At the elbow of a robot arm, two servos sit back to back on the end of a beam, and this part joins them to it. Datum: the middle of the beam's end face; z runs on along the beam, x toward the elbow axis, y across.

- Beam: 20 mm in x, 40 in y, M5 threads at y = ±10.
- Elbow axis: parallel to y, at x = 60, z = 21.
- Servo cases: together 88 mm along y, 33.5 in z, centred on z = 21, tails at x = 15.25. M2.5 threads at y = ±12 and ±32: in the tails 10 mm above and below the middle, and in the upper and lower faces at x = 24.
- Cable sockets in the cases' lower face begin at x = 38 and must stay free.

The joint holds 7.2 N m about its axis and bears 20 N of weight. A cable clip needs an M3 thread near the servos' underside. Keep it light, for the shoulder lifts it. Damp air; ten a year.

The servos offer threads in tail, top and underside, so the part is a jaw that grips all three. It needs true faces in several directions, so it is milled from 6061 bar and anodised, 47 × 88 × 42 mm.

The jaw is 34.1 mm wide for a 33.5 mm case. That leaves 0.3 mm a side for shims, and a 0.8 mm chamfer leads the cases in. The lips are 3.95 mm thick, with spot faces for the screw heads. Eight screws hold the tails and eight the lips.

A pocket from the back takes out about 147 g. It leaves only 3.4 mm behind the tails and a 6 mm floor on the beam. There, 7.2 N m and 20 N at up to 64 mm make 8.5 N m, which over a 10 mm lever pulls each M5 screw with about 420 N. Two 9 mm holes in the roof let the M5 heads and the key in. The pocket's sides have two M2.5 threads for a cover, and one lip has the clip's M3.

CAD program (FreeCAD, mm):

```python
"""Elbow head. Sits on the beam's end and grips the tails of the two elbow servos.
Here z = 0 is the height of the elbow axis, so the beam's end face is at z = -21; x and y are the brief's."""

import FreeCAD as App
import Part
from FreeCAD import Vector

X = Vector(1, 0, 0)
Z = Vector(0, 0, 1)
SIDES = (-1, 1)
ELBOW_OFFSET = 60
CLEAR = {2: 2.2, 2.5: 2.7, 3: 3.4, 4: 4.5, 5: 5.5}
CLOSE = {3: 3.2, 5: 5.3}
SHIM = 0.3  # the servo cases go into the jaw with this much play a side; shims, picked to suit, then fill it
LEAD_IN = 0.8
MODULE = 20
LARGE = dict(wide=33.5, head=13.75, tail=44.75, deep=44, corner=(13.5, (10.5, -41.5)), side=((-4, -36), (-12, -32)), end=10, socket=(-17, -39),
             horn_d=26, horn=3, boss=10, circle=22, thread=2.5)
HEAD_HALF = 21
HEAD_BACK = -10
HEAD_LIP = 37
HEAD_WALL = 3.4
HEAD_FLOOR = 6
HEAD_ROOF = 3
HEAD_SIDE = 6
HEAD_CORNER = 4.5
HEAD_KEY_HOLE = 9
HEAD_SPOT_D = 5.2
HEAD_SPOT_DEEP = 1.7
HEAD_JAW = LARGE["wide"] + 2 * SHIM
HEAD_CLIP_AT = (28, 21, -HEAD_HALF)
HEAD_COVER_TAP = 6


def holes(piece, spots, along, d, depth):
    """Round holes from these points into the piece that is being built."""
    return piece.cut([Part.makeCylinder(d / 2, depth, Vector(*spot), along) for spot in spots])


def block(xs, ys, zs):
    return Part.makeBox(abs(xs[1] - xs[0]), abs(ys[1] - ys[0]), abs(zs[1] - zs[0]), Vector(min(xs), min(ys), min(zs)))


PAIR_YS = [side * (LARGE["deep"] + z) for side in SIDES for z in LARGE["side"][1]]  # case holes of two servos back to back
HEAD_SEAT = ELBOW_OFFSET - LARGE["tail"]
HEAD_TAIL_SCREWS = [(HEAD_SEAT - HEAD_WALL, y, s * LARGE["end"]) for y in PAIR_YS for s in SIDES]
HEAD_LIP_X = ELBOW_OFFSET + LARGE["side"][0][1]
HEAD_COVER_SCREWS = [(HEAD_BACK, s * (LARGE["deep"] - HEAD_SIDE / 2), 0) for s in SIDES]
HEAD_POCKET = ((HEAD_SIDE - LARGE["deep"], LARGE["deep"] - HEAD_SIDE), (HEAD_FLOOR - HEAD_HALF, HEAD_HALF - HEAD_ROOF))

wide, jaw = (-LARGE["deep"], LARGE["deep"]), HEAD_JAW / 2
part = block((HEAD_BACK, HEAD_LIP), wide, (-HEAD_HALF, HEAD_HALF))
part = part.cut(block((HEAD_SEAT, HEAD_LIP), wide, (-jaw, jaw)))
lips = [e for e in part.Edges
        if abs(e.CenterOfMass.x - HEAD_LIP) < 1e-4 and abs(abs(e.CenterOfMass.z) - jaw) < 1e-4]
part = part.makeChamfer(LEAD_IN, lips)
part = holes(part, [HEAD_CLIP_AT], Z, 3, HEAD_HALF - jaw)

pocket = block((HEAD_BACK, HEAD_SEAT - HEAD_WALL), *HEAD_POCKET)
corners = [e for e in pocket.Edges if abs(e.Vertexes[0].X - e.Vertexes[1].X) > 1]
part = part.cut(pocket.makeFillet(HEAD_CORNER, corners))

part = holes(part, HEAD_TAIL_SCREWS, X, CLEAR[2.5], HEAD_WALL)
part = holes(part, HEAD_COVER_SCREWS, X, 2.5, HEAD_COVER_TAP)
part = holes(part, [(0, s * MODULE / 2, -HEAD_HALF) for s in SIDES], Z, CLOSE[5], HEAD_FLOOR)
part = holes(part, [(0, s * MODULE / 2, HEAD_HALF) for s in SIDES], Z * -1, HEAD_KEY_HOLE, HEAD_ROOF)  # for the key
for s in SIDES:
    spots = [(HEAD_LIP_X, y, s * HEAD_HALF) for y in PAIR_YS]
    part = holes(part, spots, Z * -s, CLEAR[2.5], HEAD_HALF - jaw)
    part = holes(part, spots, Z * -s, HEAD_SPOT_D, HEAD_SPOT_DEEP)

result = part.removeSplitter()
Part.show(result)
```
